Two of these blades make a folding propeller that turns clockwise, seen from above, on a spraying drone; 1,200 are needed a year. Each blade swings about an upright pin 12 mm from the rotor's axis, on a knurled steel bush of 6 mm bore, 12 mm outside and 11 mm long that must sit fast in the root, between washers on its two end faces; the other blade's identical root turns 24 mm away, and the next rotor's axis is 700 mm off. A pair lifts 47 N at 4,200 rpm and up to 85 N at about 5,650 rpm, in sun and chemical mist.

The twisted shape and the number needed call for injection moulding, in PA6-GF30, with the steel bush moulded in.

- **Root:** an eye 23.5 mm across and 11 mm thick, which clears its neighbour by 0.5 mm. It slopes into the neck at 50 degrees.
- **Pull:** I estimate 47 g centred 0.12 m out, so 0.047 × 0.12 × 592² = 2.0 kN at full speed. Over about 125 mm² beside the bush that averages 16 MPa. I expect a peak near 54 MPa, about half of what damp nylon bears; a spin test must confirm it.
- **Blade:** the tip is 292 mm from the rotor's axis, which leaves 116 mm to the next propeller. The angle falls from 22 degrees near the root to 7 at the tip, because the outer part moves faster. Seen from above, the blade is widest, about 53 mm, at 120 mm radius.
- **Moulding:** the edges are blunt so that the mould fills, and the eye has draft both ways from its middle.

The part in CadQuery (millimetres):

```python
"""CW blade. The origin is on the pin's axis, at the middle of the root's thickness; the rotor's axis is at x = -12."""

import math
import cadquery as cq


def sin(degrees):
    return math.sin(math.radians(degrees))


def cos(degrees):
    return math.cos(math.radians(degrees))


def tan(degrees):
    return math.tan(math.radians(degrees))


PIVOT_D = 6
BLADE_PIVOT = 12
ROOT_D = 23.5
ROOT_T = 11
ROOT_DRAFT = 0.1
ROOT_SHOULDER, ROOT_SLOPE = 6.3, 50  # the eye slopes down into the neck. At full throttle a blade pulls 2 kN: 54 MPa at most, half of what the damp nylon bears
BLADE_BUSH = (PIVOT_D, 12)  # knurled and moulded in; it turns on the pin and so holds the blade's pitch
BLADE_ROWS = [(15, 10.5, -10.5, 6, 0, 0), (27, 11, -11, 6, 3, 0), (42, 15, -14, 5.5, 14, 0.5), (62, 19, -23, 4.5, 22, 2), (92, 20, -32, 3.9, 20, 3.5), (120, 20, -33, 3.5, 16.5, 4),
              (175, 19, -27, 3, 11.5, 4), (235, 17, -18, 2.5, 8.5, 4), (295, 14, -9, 2.1, 7, 4)]
PROP_R, TIP_R, BLADE_STATIONS = 292, 9, 25
EDGE_SWELL = 0.9  # blunt edges, so that the mould fills


def aerofoil(lead, trail, thick, angle, rise):
    """Points round a section, from the middle of its underside. The cambered teardrop becomes a rounded bar at the root."""
    full = min(1, (BLADE_ROWS[0][3] - thick) / 1.5)
    points = []
    for t in range(-90, 270, 15):
        y = (lead + trail) / 2 + (lead - trail) / 2 * cos(t)
        half = math.copysign(thick / 2 * abs(sin(t)) ** (0.5 + 0.5 * full), sin(t)) * (1 + 0.3 * full * cos(t)) * (1 + EDGE_SWELL * full * cos(t) ** 4) / (1 + 0.05 * full)
        points.append((y, rise + y * tan(angle) + half + 0.25 * full * thick * sin(t) ** 2))
    return points


def blade_stations():
    """The blade's rows at even steps, on curves that pass through the given ones without overshoot."""
    rates = [[(v - u) / (b[0] - a[0]) for u, v in zip(a, b)] for a, b in zip(BLADE_ROWS, BLADE_ROWS[1:])]
    slopes = [rates[0], *([2 * p * q / (p + q) if p * q > 0 else 0 for p, q in zip(a, b)] for a, b in zip(rates, rates[1:])), rates[-1]]
    rows = []
    for i in range(BLADE_STATIONS):
        r = BLADE_ROWS[0][0] + (BLADE_ROWS[-1][0] - BLADE_ROWS[0][0]) * i / (BLADE_STATIONS - 1)
        k = sum(row[0] < r for row in BLADE_ROWS[1:-1])
        h = BLADE_ROWS[k + 1][0] - BLADE_ROWS[k][0]
        t = (r - BLADE_ROWS[k][0]) / h
        rows.append([(1 + 2 * t) * (1 - t) ** 2 * a + t * (1 - t) ** 2 * h * p + t * t * (3 - 2 * t) * b + t * t * (t - 1) * h * q for a, b, p, q in zip(BLADE_ROWS[k], BLADE_ROWS[k + 1], slopes[k], slopes[k + 1])])
    return rows


def blade_eye():
    r, half = ROOT_D / 2, ROOT_T / 2
    run = half / tan(ROOT_SLOPE)
    eye = (
        cq.Workplane("XZ")
        .polyline([(0, -half), (r - ROOT_DRAFT, -half), (r, 0), (r - ROOT_DRAFT, half), (0, half)])
        .close()
        .revolve(360, (0, 0), (0, 1))
    )
    wedge = (
        cq.Workplane("XZ")
        .polyline([(-ROOT_D, -ROOT_T), (ROOT_SHOULDER - run, -ROOT_T), (ROOT_SHOULDER + run, 0), (ROOT_SHOULDER - run, ROOT_T), (-ROOT_D, ROOT_T)])
        .close()
        .extrude(ROOT_D, both=True)
    )
    return eye.intersect(wedge)


def make_ccw_blade():
    sections = [
        cq.Workplane("YZ", origin=(r - BLADE_PIVOT, 0, 0))
        .spline(aerofoil(*row), periodic=True, parameters=list(range(25)), makeWire=True)
        .val()
        for r, *row in blade_stations()
    ]
    blade = cq.Workplane(obj=cq.Solid.makeLoft(sections))
    tip, (_, lead, trail, *_) = PROP_R - BLADE_PIVOT, BLADE_ROWS[-1]
    plan = (  # rounds the tip
        cq.Sketch()
        .polygon([(0, 40), (0, -60), (tip - 60, -60), (tip - 60, trail - 20), (tip, trail), (tip, lead), (tip - 60, lead + 16), (0, 40)])
        .vertices(">X")
        .fillet(TIP_R)
    )
    bush = cq.Workplane("XY").circle(BLADE_BUSH[1] / 2).extrude(ROOT_T, both=True)
    return (
        blade.intersect(cq.Workplane("XY").placeSketch(plan).extrude(20, both=True))
        .union(blade_eye())
        .cut(bush)
    )


result = make_ccw_blade().mirror("XZ")
```
